Inside a robot's gear train, this countershaft takes the motor's torque from one wheel and hands it to the next at 5:1. Heights count from the inner face of the lower bearing.

- Bearings: two 12 × 28 × 8 ball bearings, with inner faces at 0 and 48 mm.
- Incoming wheel: 16 mm bore, from 33 to 45 mm, with a 5 × 5 × 11 key.
- Outgoing wheel: 85 teeth, module 1.25, from 2 to 18 mm, on centres of 63.75 mm. Its teeth are thinned by 0.1 mm for backlash, and it is split: springs turn its upper 4 mm against the rest with up to 26 N m, to hold this shaft's teeth without play.
- Torque: 20 N m at peak, in both directions.
- It runs in oil; the teeth can't be ground after hardening.
- We need 600 a year.

Centres of 63.75 mm at module 1.25 leave 17 teeth for this side. Their root diameter is only 18.1 mm, so a separate pinion on a 16 mm seat would have about 1 mm of metal under its teeth. I cut the teeth into the shaft instead.

It is turned from 16MnCr5, hobbed and case-hardened, then ground on journals and seat. At peak the torque puts 20 / 0.0106 = 1.9 kN on the teeth. In one direction the split wheel's springs add 26 / 0.0531 = 0.5 kN, so the teeth carry 2.4 kN there, on the wheel's lower 12 mm. They run from 1 to 20 mm, past both edges of the mating wheel. The shank beyond them is 18 mm, just under the root, so the hob runs out freely, and its shoulder at 33 mm stops the incoming wheel. That wheel's seat is 0.03 mm oversize for a press fit, and its key slot is 3 mm deep. The journals are 12.01 mm, a light press in the bearings. Overall length is 64 mm.

The model, in CadQuery:

```python
"""Fast shaft."""

import math
import cadquery as cq

LEAD = 0.5  # lead-in of seats, spigots and shaft ends
BREAK = 0.3  # the same on short steps
GRIP = 0.03  # interference of a press fit, on the diameter
SNUG = 0.01
M2 = 1.25
Z_FAST = 17
TRAIN_H = 48
FIRST_SPAN = (33, 45)
FAST_SPAN = (1, 20)
FAST_SEAT = 16
FAST_KEY = (5, 5, 11)
KEY_DEPTH = 3
B6001 = (12, 28, 8)


def tooth_gaps(module, teeth, span):
    """A ring that fills the gaps between involute teeth of 20 degrees, one of them on +x."""
    pitch = module * teeth / 2
    base, root, tip = pitch * math.cos(math.radians(20)), pitch - 1.25 * module, pitch + module

    def involute(r):
        a = math.acos(base / r)
        return math.tan(a) - a

    def half(r):
        return math.pi * module / 2 / (2 * pitch) + involute(pitch) - involute(r)

    def polar(r, a):
        return (r * math.cos(a), r * math.sin(a))

    low = max(base, root + 0.3 * module)
    radii = [low + (tip - low) * k / 4 for k in range(5)]
    flank = [(root, half(low) + 0.2 * module / root)] + [(r, half(r)) for r in radii]
    step = math.tau / teeth

    ring = (
        cq.Workplane("XY", origin=(0, 0, span[0]))
        .circle(tip + 1)
        .moveTo(*polar(root, -flank[0][1]))
    )
    for k in range(teeth):
        rise = [polar(r, k * step - a) for r, a in flank]
        fall = [polar(r, k * step + a) for r, a in flank]
        ring = (
            ring.lineTo(*rise[1])
            .threePointArc(rise[3], rise[5])
            .threePointArc(polar(tip, k * step), fall[5])
            .threePointArc(fall[3], fall[1])
            .lineTo(*fall[0])
            .lineTo(*polar(root, (k + 1) * step - flank[0][1]))
        )
    return ring.close().extrude(span[1] - span[0])


def tip_d(module, teeth):
    return module * (teeth + 2)


d, wide = B6001[0] + SNUG, B6001[2]
journal = d / 2
collar = FAST_SEAT / 2
tip = tip_d(M2, Z_FAST) / 2
shoulder = (FAST_SEAT + 2) / 2
seat = (FAST_SEAT + GRIP) / 2
end = TRAIN_H + wide

# Half section, (radius, z)
profile = [
    (0, -wide),
    (journal - LEAD, -wide),
    (journal, -wide + LEAD),
    (journal, 0),
    (collar - BREAK, 0),
    (collar, BREAK),
    (collar, FAST_SPAN[0]),
    (tip - LEAD, FAST_SPAN[0]),
    (tip, FAST_SPAN[0] + LEAD),
    (tip, FAST_SPAN[1] - LEAD),
    (tip - LEAD, FAST_SPAN[1]),
    (shoulder, FAST_SPAN[1]),
    (shoulder, FIRST_SPAN[0] - BREAK),
    (shoulder - BREAK, FIRST_SPAN[0]),
    (seat, FIRST_SPAN[0]),
    (seat, TRAIN_H - BREAK),
    (seat - BREAK, TRAIN_H),
    (journal, TRAIN_H),
    (journal, end - LEAD),
    (journal - LEAD, end),
    (0, end),
]

# The key lies on +x, its underside on the keyway's floor
keyway = (
    cq.Workplane("YZ", origin=(FAST_SEAT / 2 - KEY_DEPTH, 0, sum(FIRST_SPAN) / 2))
    .slot2D(FAST_KEY[2], FAST_KEY[0], 90)
    .extrude(6)
)

shaft = (
    cq.Workplane("XZ")
    .polyline(profile)
    .close()
    .revolve(360, (0, 0, 0), (0, 1, 0))
    .cut(tooth_gaps(M2, Z_FAST, FAST_SPAN))
    .cut(keyway)
)

result = shaft
```
